Behind our shear, a rail carries the length stop, and something has to hang that rail from the frame. Datum is where the frame's vertical pad meets the level of the rail's top face.

The pad has two M5 threads, 24 mm up and 16 mm either side of the centreline. The rail is 30 mm wide, points straight back from 4 mm behind the pad and ends 244 mm behind it. In its top, on the centreline, are M5 threads 20 and 36 mm back, and holes for 4 mm spring pins 11 and 45 mm back; the pins keep the rail square to the blade. A bearing boss overhangs the pad from 52 mm up.

Assume someone presses 50 N down on the rail's far end. Dry workshop, visible from behind. 1,000 a year, and it should be cheap.

The job is to join a vertical face to a horizontal one, and standard angle already has that shape. I saw 50 mm lengths from 50 × 50 × 6 aluminium angle and drill them in a jig, so there is no milling at all. It is anodised to match a machine in plain view.

The 50 mm upright leg stays 2 mm under the boss. The 50 mm flat leg reaches just past the rear pin, so both screws and both pins fit in one line, with the pins 34 mm apart to square the rail.

Pressing on the rail's end gives 50 × 244 = 12.2 N m. The weakest section is the upright leg through its two 5.5 mm holes: 39 mm of width at 6 mm thick, which makes 52 MPa. That is far below what 6061-T6 yields at. The screw holes are clearance holes, as the pins do the locating.

CAD program (FreeCAD, mm):

```python
"""Rail bracket."""

import FreeCAD as App
import Part
from FreeCAD import Vector

CLEAR = {3: 3.4, 5: 5.5, 8: 8.4}
PAD_X = 50
SCALE_X = 116
LEAST = 2
ANGLE_LEG, ANGLE_T, ANGLE_L, ANGLE_Y, ANGLE_Z, RAIL_SCREWS = 50, 6, 50, 16, 24, (70, 86)
CAR_L = 55
DOWEL_D = 4
DOWEL_PITCH = 34
DOWELS = [SCALE_X + LEAST - CAR_L - DOWEL_D / 2 + x for x in (0, DOWEL_PITCH)]
SIDES = (-1, 1)


def hole(d, point, direction):
    """A drill of diameter d through one leg, from its outer face at point."""
    return Part.makeCylinder(d / 2, ANGLE_T + 2, point - direction, direction)


corner = Vector(0, -ANGLE_L / 2, 0)
bracket = Part.makeBox(ANGLE_LEG, ANGLE_L, ANGLE_T, corner)
bracket = bracket.fuse(Part.makeBox(ANGLE_T, ANGLE_L, ANGLE_LEG, corner)).removeSplitter()

holes = [hole(CLEAR[5], Vector(0, s * ANGLE_Y, ANGLE_Z), Vector(1, 0, 0)) for s in SIDES]
holes += [hole(CLEAR[5], Vector(x - PAD_X, 0, 0), Vector(0, 0, 1)) for x in RAIL_SCREWS]
holes += [hole(DOWEL_D, Vector(x - PAD_X, 0, 0), Vector(0, 0, 1)) for x in DOWELS]
bracket = bracket.cut(holes)

result = bracket
Part.show(result)
```
